This part lets fitters lock a hanging pane at every 45° as it turns. It turns with the lifter's frame, while a spring plunger above it stands still.

Datum: the centre of its underside, which lies on a flat steel plate.
- Hub: a 120 mm round body comes up through the middle to a height of 10 mm.
- Screws: eight M8 pass down into the hub on a 148 mm circle, the first 22.5° from a frame side.
- Plunger: a hardened pin of 15.95 mm, 95 mm from the centre. It reaches down to 0.5 mm above the datum. One locked position is square to the frame.
- Above: fixed plates pass over the screws at a height of 18 mm.
- Around: frame tubes, their inner faces 120 mm out.

A pane gripped off centre puts 200 N m on the lock. It must work outdoors. One per lifter, 200 a year.

A flat ring with eight holes is enough, because the lock's load is small: 200 N m at 95 mm is 2.1 kN on the pin. In 10 mm S355 that is under 20 MPa of bearing pressure.

The ring is 226 mm across, which leaves 7 mm free to the tubes. Outside each pin hole there is almost 10 mm of steel.

The holes are 16.5 mm, which leaves the pin 0.55 mm of play, about a third of a degree. A small countersink to 18 mm leads the pin in as the pane comes round.

The screw holes are countersunk too. The fixed plates pass 8 mm above the ring, and an M8 cap head is 8 mm high, so it would rub.

Laser cutting gives the blank and its 120.3 mm bore. All sixteen holes are then drilled and countersunk in one jig, which keeps the steps true to the screws.

CAD program (build123d, mm):

```python
"""Index plate."""

from build123d import *

UP = (Align.CENTER, Align.CENTER, Align.MIN)
PLATE = 10  # structural plate
CLEAR = {3: 3.4, 4: 4.5, 5: 5.5, 6: 6.6, 8: 9}  # clearance holes, ISO 273
HUB_HOLE = 120.3
HUB_SCREW_R, HUB_SCREWS, HUB_SINK = 74, 8, 18
CAP_SCREW_R = 52.5
CAP_SCREWS = 4
INDEX_D, INDEX_R, INDEX_HOLE, INDEX_SINK, INDEX_STEPS = 226, 95, 16.5, 18, 8
HUB_SCREW_PLACES, CAP_SCREW_PLACES, INDEX_PLACES = ([(at.position.X, at.position.Y) for at in PolarLocations(*ring)]
                                                    for ring in ((HUB_SCREW_R, HUB_SCREWS, 180 / HUB_SCREWS), (CAP_SCREW_R, CAP_SCREWS), (INDEX_R, INDEX_STEPS)))

with BuildPart() as plate:
    Cylinder(INDEX_D / 2, PLATE, align=UP)
    Hole(HUB_HOLE / 2)
    with Locations((0, 0, PLATE)):
        with Locations(*INDEX_PLACES):
            CounterSinkHole(INDEX_HOLE / 2, INDEX_SINK / 2, counter_sink_angle=90)
        with Locations(*HUB_SCREW_PLACES):
            CounterSinkHole(CLEAR[8] / 2, HUB_SINK / 2, counter_sink_angle=90)

result = plate.part
```
